Lay out a carrier for the electronics at the front of a robot. It rests on two steel castor seats, each 172 × 118 mm; their sides bend down with an outer radius of 20 mm, so the middle 132 mm of the width is flat.

Datum: midway between both castor axes, x across and y rearward, in mm. The seats' centres are at x = ±110; they reach from y = −40 to 78, where a wall begins, its top level with the seats.
- Fixing points in the seats: x = ±48 and ±172, y = −24 and 52. The computer, 0.7 kg, shares the four at x = −48 and −172.
- Tips of 8 mm screws may stand proud at x = ±70 and ±150, y = ±30.
- Control board: four points at x = 64 and 156, y = −21 and 57.
- Scanner bracket: x = ±14, y = −16.
- Two antennas with 6 mm studs: x = ±215, y = 58.
- A bundle of leads rises at x = 0, y = 42, through 40 × 50 mm.

Indoor; 200 a year.

The two seats already make a level table, so the tray can stay flat: 2 mm 5052 aluminium sheet, cut by laser, with no bends. Loads are below 1 kg each and sit on or close to the seats.

It measures 460 × 118 mm. That fills the depth up to the wall and reaches 34 mm past each seat, where the antennas' nuts have room underneath. Eight 4.5 mm holes take M4 screws into the seats. Eight 10 mm holes clear the castor screws' tips, so the sheet lies flat.

The board's four holes are 4.2 mm for pressed-in standoffs. The scanner bracket's two are 5.4 mm for clinch nuts, because the gap between the seats can't be reached once the tray is in. The leads pass through a 44 × 56 mm opening with 10 mm corners, which leaves room for edging.

The model, in FreeCAD:

```python
"""Front tray. The origin is the robot's centre, so the brief's datum lies at y = -352; the sheet's underside is at z = 0."""

import FreeCAD as App
import Part
from FreeCAD import Vector

FRONT_CASTOR = (110, -352)
CASTOR_BOLTS = (40, 30)
TOWER_FORE = 40
TOWER_AFT = 78
TOWER_TAPS = [(x, y) for x in (-62, 62) for y in (-24, 52)]
FRONT_WALL_Y = FRONT_CASTOR[1] + TOWER_AFT
SHEET_T = 2
TRAY_HALF = 195
BOARD_HOLES = (46, 39)
BOARD_X = 110
BOARD_Y = -334
LIDAR_FOOT_Y = -368
CLEAR = {3: 3.4, 4: 4.5, 5: 5.5, 6: 6.6, 8: 9, 10: 11}


def corners(x, y):
    return [(sx * x, sy * y) for sx in (-1, 1) for sy in (-1, 1)]


def rounded_plate(length, width, radius, y):
    """A sheet with rounded corners, centred on (0, y)."""
    box = Part.makeBox(length, width, SHEET_T, Vector(-length / 2, y - width / 2, 0))
    return box.makeFillet(radius, [e for e in box.Edges if e.BoundBox.ZLength > SHEET_T / 2])


TRAY_WAY = (44, 56, 10)
TRAY_WAY_Y = FRONT_WALL_Y - 36
TRAY_Y = (FRONT_CASTOR[1] - TOWER_FORE, FRONT_WALL_Y)
TRAY_SCREWS = [(side * FRONT_CASTOR[0] + x, FRONT_CASTOR[1] + y) for side in (-1, 1) for x, y in TOWER_TAPS]
TRAY_RELIEFS, RELIEF_D = [(side * FRONT_CASTOR[0] + x, FRONT_CASTOR[1] + y) for side in (-1, 1) for x, y in corners(*CASTOR_BOLTS)], 10  # over the tips of the castors' screws
BOARD_POSTS = [(BOARD_X + x, BOARD_Y + y) for x, y in corners(*BOARD_HOLES)]
LIDAR_NUTS = [(side * 14, LIDAR_FOOT_Y) for side in (-1, 1)]
ANTENNAS = [(side * (TRAY_HALF + 20), FRONT_WALL_Y - 20) for side in (-1, 1)]

tray = rounded_plate(2 * TRAY_HALF + 70, TRAY_Y[1] - TRAY_Y[0], 8, sum(TRAY_Y) / 2)
cuts = [rounded_plate(*TRAY_WAY, TRAY_WAY_Y)]
for d, spots in ((CLEAR[4], TRAY_SCREWS), (RELIEF_D, TRAY_RELIEFS), (4.2, BOARD_POSTS), (5.4, LIDAR_NUTS), (CLEAR[6], ANTENNAS)):
    for x, y in spots:
        cuts.append(Part.makeCylinder(d / 2, SHEET_T, Vector(x, y, 0)))

result = tray.cut(cuts)
Part.show(result)
```
